- Joins a drone's tail to its boom and houses two tail servos.
- Datum: the boom's rear end, on its axis; x forward.
- Boom: carbon tube 16/14 mm, with horizontal M3 cross holes at x = 9 and 187. A 7 mm hole on each side lets a servo's lead in: it meets the tube's wall at x = 134, 16° above the horizontal, and slants 45° forward to the axis.
- Two stabilisers, raised 22°, begin 35 mm out from the axis: symmetrical 9% section, x = 4 to 173, 0.5 mm skin, root open from x = 81 to 151. Each has 3 mm rods at x = 74 and 40 that start 10 mm from the axis.
- A fin hangs below from 16 mm, on a 4 mm rod at x = 93, with side screws at x = 73 and 132, 29 mm down. It is also the tail's foot.
- Servos: 22.8 x 12.2 mm bodies, ears with holes 27.8 mm apart, shafts at x = 112, 26 mm out, facing into the V. Leads, plug first, go into the boom.
- Each stabiliser carries 6 N, about 125 mm beyond its root.
- 30 a year.

Three panels, two servos and a tube meet here at odd angles. One print in PLA holds all those angles, so nothing has to be jigged at assembly.

The body is a slim spindle, at most 29 mm across. The boom enters a 16.3 mm bore and stops on a shoulder; two M3 bolts cross it near the ends.

Stubs carry the stabilisers' section out to 35 mm. The rods sit 25 mm deep in them, glued. A tongue goes on 14 mm into each stabiliser and laps its thin skin, so the root's 0.75 N m does not rest on the rods alone. Two tongues, 5 mm thick, stand in the fin and take its screws.

Each servo sinks into a pocket in its stub, with pilot holes for the ear screws. A 7 mm duct slants from the pocket into the boom, wide enough for the lead's plug.

It is printed standing on its rear end, with supports under the stubs' trailing edges and where the pockets need a roof. A sparse filling keeps the tail light.

The part in CadQuery (millimetres):

```python
"""Tail hub.

x runs forward from the wing's leading edge, so the boom's rear end, the brief's datum, lies at x = -819; y is to port and z up from the boom's axis.
"""

import math
import cadquery as cq

SKIN = 0.5
SLIP = 0.3  # play of a tube or rod in a printed bore
M3_CLEAR = 3.4
M3_NUT_POCKET = 5.8
PILOT_22 = 1.7
TRAILING_EDGE = 2 * SKIN  # two beads thick
TUBE_D, TUBE_BORE = 16, 14
BOOM_FRONT = -219
BOOM_LENGTH = 600
HUB_BOLT_XS = (-632, -810)
HUB_FLAT = 10
HUB_PROFILE = [(-624, 10.5), (-642, 13), (-690, 14.5), (-760, 14), (-812, 13.2), (-831, 11.5)]
DIHEDRAL, TAIL_THICKNESS, TAIL_EDGE_X = 22, 0.09, -815
STAB_LEAD, STAB_SWEEP, FIN_LEAD, FIN_SWEEP = -637, 14.8, -634, 25.3
TAIL_ROOT = 16
STAB_ROOT = 35
TAIL_ROD_D = 3
TAIL_ROD_START = 10
TAIL_SPAR_X = -745
RUDDER_HINGE_X = -779
FIN_ROD_D = 4
FIN_ROD_X = -726
FIN_SCREW_XS = (-687, -746)
FIN_SCREW_SPAN = 29
LUG_THICK = 5
SPIGOT_X, SPIGOT_LENGTH = (-738, -668), 14  # the hub's tongue inside a stabiliser's skin
TAIL_DUCT, TAIL_DUCT_D = ((-697, 20, -2), (-677, 0, 0)), 7  # slants from a servo's pocket into the boom; its plug passes
MICRO_CASE = (22.8, 12.2)
MICRO_NOSE = 6.1
MICRO_EARS = 32.3
MICRO_HOLE_PITCH = 27.8
MICRO_MID = MICRO_NOSE - MICRO_CASE[0] / 2
HORN_MID = 14.25
HORN_RADII = (16, 21)
EAR_PILOT = 7.6  # deep, for a tapping screw 2.2 x 9.5
TAIL_SERVO_X, TAIL_SERVO_SPAN = -707, 26


def block(xs, ys, zs):
    """A box between two values on each axis."""
    corner = (min(xs), min(ys), min(zs))
    return cq.Workplane("XY", origin=corner).box(*(abs(a - b) for a, b in (xs, ys, zs)), centered=False)


def rod(start, end, d, end_d=None):
    """A cylinder or a cone from one point to another."""
    start = cq.Vector(*start)
    way = cq.Vector(*end) - start
    if end_d:
        return cq.Solid.makeCone(d / 2, end_d / 2, way.Length, start, way)
    return cq.Solid.makeCylinder(d / 2, way.Length, start, way)


def turned(body, angle):
    """Turns a panel's parts about the boom's axis."""
    return body.rotate((0, 0, 0), (1, 0, 0), angle)


def naca(u, chord, thickness):
    """Half thickness of a four-digit section, at the fraction u of its chord."""
    return 5 * thickness * chord * (0.2969 * u**0.5 - 0.126 * u - 0.3516 * u**2 + 0.2843 * u**3 - 0.1036 * u**4) + u * TRAILING_EDGE / 2


def tail_section(lead, sweep, span, wall=0, thickness=TAIL_THICKNESS, grow=0):
    """A section across the span with its chord along -x; with wall, the room inside it."""
    nose = lead - span * math.tan(math.radians(sweep)) + grow
    chord = nose - TAIL_EDGE_X + grow
    reach, steps = 1, 10
    while wall and naca(reach, chord, thickness) < wall + TRAILING_EDGE / 2:
        reach -= 0.001

    def point(a):
        half = naca(reach * a * a, chord, thickness)
        return cq.Vector(nose - reach * a * a * chord, span, half if a < 0 else -half)

    points = []
    for k in range(-steps, steps + 1):
        way = (point(k / steps + 1e-4) - point(k / steps - 1e-4)).normalized()
        points.append(point(k / steps) + cq.Vector(way.z, 0, -way.x) * wall)
    outline = cq.Edge.makeSpline(points, parameters=list(range(len(points))))
    return cq.Wire.assembleEdges([outline, cq.Edge.makeLine(points[-1], points[0])])


def tail_body(lead, sweep, start, end, wall=0):
    sections = [tail_section(lead, sweep, start, wall), tail_section(lead, sweep, end, wall)]
    return cq.Workplane(obj=cq.Solid.makeLoft(sections, True))


def faired_root(lead, sweep):
    sections = [tail_section(lead, sweep, 7, thickness=0.11, grow=8), tail_section(lead, sweep, TAIL_ROOT)]
    return cq.Workplane(obj=cq.Solid.makeLoft(sections, True))


def fin_lug(x):
    """A tongue of the hub that stands in the fin."""
    end = FIN_SCREW_SPAN + 5
    return cq.Workplane("XY").polyline([(x + 5, 12), (x + 5, end), (x - 3, end), (x - 25, 12)]).close().extrude(LUG_THICK / 2, both=True)


def spigot():
    """A tongue of the hub that fills a stabiliser's front cell and laps its skin"""
    (rear, front), start, end = SPIGOT_X, STAB_ROOT - 1, STAB_ROOT + SPIGOT_LENGTH
    plan = [(front, start), (front, end), (rear + end - start, end), (rear, start)]
    return tail_body(STAB_LEAD, STAB_SWEEP, start - 1, end + 1, SKIN + SLIP / 2).intersect(
        cq.Workplane("XY").polyline(plan).close().extrude(20, both=True)
    )


def tail_servo_pocket():
    half = MICRO_CASE[1] / 2 + 0.2
    ears = (
        cq.Workplane("XY", origin=(MICRO_MID, 0, 0))
        .rect(MICRO_EARS + 0.6, 2 * half)
        .workplane(offset=5)
        .rect(MICRO_EARS + 0.6 + 10, 2 * half + 10)
        .loft(ruled=True)
    )
    ear_holes = (
        cq.Workplane("XY", origin=(MICRO_MID, 0, -EAR_PILOT))
        .rarray(MICRO_HOLE_PITCH, 1, 2, 1)
        .circle(PILOT_22 / 2)
        .extrude(EAR_PILOT + 1)
    )
    return (
        block((MICRO_NOSE - MICRO_CASE[0] - 0.2, MICRO_NOSE + 0.2), (-half, half), (-20, 10))
        .union(ears)
        .union(block((0, 14), (-half - 2.5, half), (-12.5, -7)))  # for the lead
        .union(ear_holes)
        .translate((TAIL_SERVO_X, TAIL_SERVO_SPAN, HORN_RADII[1] - HORN_MID))
    )


front, rear = HUB_PROFILE[0][0], BOOM_FRONT - BOOM_LENGTH

hub = (
    cq.Workplane("XZ")
    .spline(HUB_PROFILE)
    .lineTo(HUB_PROFILE[-1][0], 0)
    .lineTo(front, 0)
    .close()
    .revolve(360, (0, 0, 0), (1, 0, 0))
)

# a faired root for each panel
stab = faired_root(STAB_LEAD, STAB_SWEEP).union(tail_body(STAB_LEAD, STAB_SWEEP, TAIL_ROOT, STAB_ROOT)).union(spigot())
fin = faired_root(FIN_LEAD, FIN_SWEEP)
for x in FIN_SCREW_XS:
    fin = fin.union(fin_lug(x))
hub = hub.union(turned(stab, DIHEDRAL)).union(turned(stab, 180 - DIHEDRAL)).union(turned(fin, -90))

# the boom's bore
hub = (
    hub.cut(rod((front, 0, 0), (rear, 0, 0), TUBE_D + SLIP))
    .cut(rod((rear, 0, 0), (rear - 20, 0, 0), TUBE_BORE + 1))
    .cut(rod((front, 0, 0), (front - 1, 0, 0), TUBE_D + 1.6, TUBE_D))
)

# rods, servo and duct of each stabiliser
rods = (
    cq.Workplane("XZ", origin=(0, TAIL_ROD_START, 0))
    .pushPoints([(TAIL_SPAR_X, 0), (RUDDER_HINGE_X, 0)])
    .circle((TAIL_ROD_D + SLIP) / 2)
    .extrude(TAIL_ROD_START - STAB_ROOT - 1)
)
for tool in (rods, tail_servo_pocket(), cq.Workplane(obj=rod(*TAIL_DUCT, TAIL_DUCT_D))):
    port = turned(tool, DIHEDRAL)
    hub = hub.cut(port).cut(port.mirror("XZ"))

# rod and screws of the fin
fin_rod = cq.Workplane(obj=rod((FIN_ROD_X, TAIL_ROD_START, 0), (FIN_ROD_X, 20, 0), FIN_ROD_D + SLIP))
fin_screws = cq.Workplane("XY").pushPoints([(x, FIN_SCREW_SPAN) for x in FIN_SCREW_XS]).circle(PILOT_22 / 2).extrude(5, both=True)
hub = hub.cut(turned(fin_rod, -90)).cut(turned(fin_screws, -90))

# bolts across the boom
bolts = [(x, 0) for x in HUB_BOLT_XS]
heads = cq.Workplane("XZ", origin=(0, -HUB_FLAT, 0)).pushPoints(bolts).circle(8.5 / 2).extrude(20 - HUB_FLAT)
shanks = cq.Workplane("XZ").pushPoints(bolts).circle(M3_CLEAR / 2).extrude(20, both=True)
nuts = (
    cq.Workplane("XZ", origin=(0, HUB_FLAT, 0))
    .pushPoints(bolts)
    .polygon(6, M3_NUT_POCKET / math.cos(math.radians(30)))
    .extrude(HUB_FLAT - 20)
)
result = hub.cut(heads).cut(shanks).cut(nuts)
```
